- Job: hold four quadcopter arms down on a base plate, and carry the stack of electronics.
- Datum: craft axis; the arms point along the diagonals.
- Arms are 12 mm wide and 4 mm thick, with 3.2 mm holes 44 and 56 mm from the axis. M3 screws pass from above into the base plate.
- The electronics have M3 holes on a 30.5 mm square, centred on the axis and parallel to x and y.
- Keep clear of four 5 mm posts at (±23.5, ±52), and of a 7 mm square button at (24, -40.5), which rise from the base plate.
- Each motor, 147.5 mm out, lifts with up to 13 N.
- Quantity: one a year. Every gram counts.

The arms set the form: an X whose four lobes are 12 mm wide and end 61.5 mm out, just past the outer screws. Between the lobes the outline draws in to 24 mm from the axis, so posts and button pass outside it.

It is laser-cut from 1.5 mm aluminium 6061-T6 and anodised. Thrust bends each arm upward, and the plate takes the compression side of that moment: 13 N x 103.5 mm over 5.5 mm between plate centres is 245 N. Beside a 3.2 mm hole, 8.8 x 1.5 mm remains, so the stress is 19 MPa.

A 30 mm square window with 12 mm corners takes out the middle. Its large corners leave 3.7 mm of metal beside each stack hole, and 9 mm strips link the lobes.

The model, in OpenSCAD:

```openscad
// Upper plate.

$fn = 96;

ARM_ANGLES = [225, 45, 315, 135];  // rotors 1 to 4
ARM_W = 12;
ARM_SCREWS = [44, 56];
ARM_HOLE = 3.2;
PLATE_T = 1.5;
LOBE_R = 61.5;
LOBE_CORNER = 4;
PLATE_WAIST = 24;
WAIST_R = 16;
UPPER_WINDOWS = [[0, 0, 30, 30, 12]];
STACK = 15.25;
eps = 0.01;

// Rounded openings, each [x, y, width, length, corner].
module windows(rows) {
    for (w = rows)
        translate([w[0], w[1]])
            offset(r = w[4])
                square([w[2] - 2 * w[4], w[3] - 2 * w[4]], center = true);
}

module arm_screws() {
    for (a = ARM_ANGLES, s = ARM_SCREWS)
        rotate(a) translate([s, 0]) circle(d = ARM_HOLE);
}

module stack_screws() {
    for (x = [-STACK, STACK], y = [-STACK, STACK])
        translate([x, y]) circle(d = ARM_HOLE);
}

// The centre plate, with a lobe round the end of each arm's clamp.
module outline() {
    offset(r = -WAIST_R) offset(delta = WAIST_R)
        offset(r = LOBE_CORNER) offset(delta = -LOBE_CORNER)
            union() {
                square(2 * PLATE_WAIST, center = true);
                for (a = [45, 135])
                    rotate(a) square([2 * LOBE_R, ARM_W], center = true);
            }
}

difference() {
    linear_extrude(PLATE_T) outline();
    translate([0, 0, -eps])
        linear_extrude(PLATE_T + 2 * eps) {
            windows(UPPER_WINDOWS);
            arm_screws();
            stack_screws();
        }
}
```
